- Closes the underside of a corner housing through which a loader's cables run, just above a moving track.
- Datum: x outward from the machine's middle, y forward; the left one is the mirror image.
- Housing: 3 mm folded steel, outer faces through (574, 558), (574, 775), (515, 850), (396, 850) and back along the body wall to (396, 714), bends of 7 mm outside radius. It is open below and toward the rear.
- Body wall along x = 396.
- A cross wall's front face is at y = 490; the floor belongs to a removable unit and must not touch it.
- The track's top runs about 20 mm below.
- Spray from below; some water also gets in from above.
- 80 a year.

Spray must not reach the cables, and water that gets in must leave again. A flat sheet does both. It is 3 mm S235 like the housing, so the two weld together without burning through, and it takes little of the room above the track.

Along the outside and front the sheet follows the housing's outer faces, with the same 7 mm corners. The housing's lower edge stands on the sheet, flush with its rim, so one seam from outside, along the side and front, closes the joint. Toward the rear it runs on past the housing to y = 491. That covers the stretch that would otherwise lie open to the track's spray, and leaves 1 mm to the cross wall, so the unit can still be taken off sideways.

A 6 mm drain hole sits 20 mm from the body wall at y = 555. The sheet is symmetrical through its thickness: turned over, the same blank serves the other side.

The part in build123d (millimetres):

```python
"""Housing floor."""

from functools import cache
from build123d import *

X, Y, Z = Vector(1, 0, 0), Vector(0, 1, 0), Vector(0, 0, 1)


def both(half, centre=0):
    return centre - half, centre + half


CAB_HALF = 578
SKIN = 3
SKIN_R = 4
LID_L = 850
COVER_L = 555
SEAM = 3
WALL_X, WALL_T = 390, 6
WALL_OUT = WALL_X + WALL_T
PAN_Y = (26, 490)
PLANES = {"x": Plane.YZ, "y": Plane.XZ, "z": Plane.XY}
WAYS = {"x": X, "y": Y, "z": Z}
CUT = Mode.SUBTRACT


def outline(*corners):
    """A polygon; a corner's third number is its radius."""
    with BuildSketch() as sketch:
        Polygon(*[corner[:2] for corner in corners], align=None)
        for u, v, r in (corner for corner in corners if len(corner) > 2):
            fillet(sketch.vertices().sort_by_distance((u, v, 0))[0], r)
    return sketch.sketch


def face_at(axis, level):
    return PLANES[axis].offset(-level if axis == "y" else level)


def pad(axis, sketch, a, b, mode=Mode.ADD):
    """Extrudes a sketch from a to b along an axis."""
    extrude(face_at(axis, min(a, b)) * sketch, abs(b - a), dir=WAYS[axis], mode=mode)


def boss(axis, d, a, b, spots=((0, 0),), mode=Mode.ADD):
    with BuildSketch() as sketch:
        with Locations(*spots):
            Circle(d / 2)
    pad(axis, sketch.sketch, a, b, mode)


def hole(axis, d, a, b, spots=((0, 0),)):
    boss(axis, d, a, b, spots, CUT)


HOUSING = [(CAB_HALF - 4, COVER_L + SEAM), (CAB_HALF - 4, 775), (515, LID_L), (WALL_OUT, LID_L)]


@cache
def make_housing_floor():
    """Keeps the track's spray from the cable ways."""
    with BuildPart() as part:
        pad("z", outline((HOUSING[0][0], PAN_Y[1] + 1), *[(*corner, SKIN_R + SKIN) for corner in HOUSING[1:]], (WALL_OUT, PAN_Y[1] + 1)), *both(SKIN / 2))
        hole("z", 6, *both(SKIN / 2), [(WALL_OUT + 20, COVER_L)])  # drain
    return part.part


result = make_housing_floor()
```
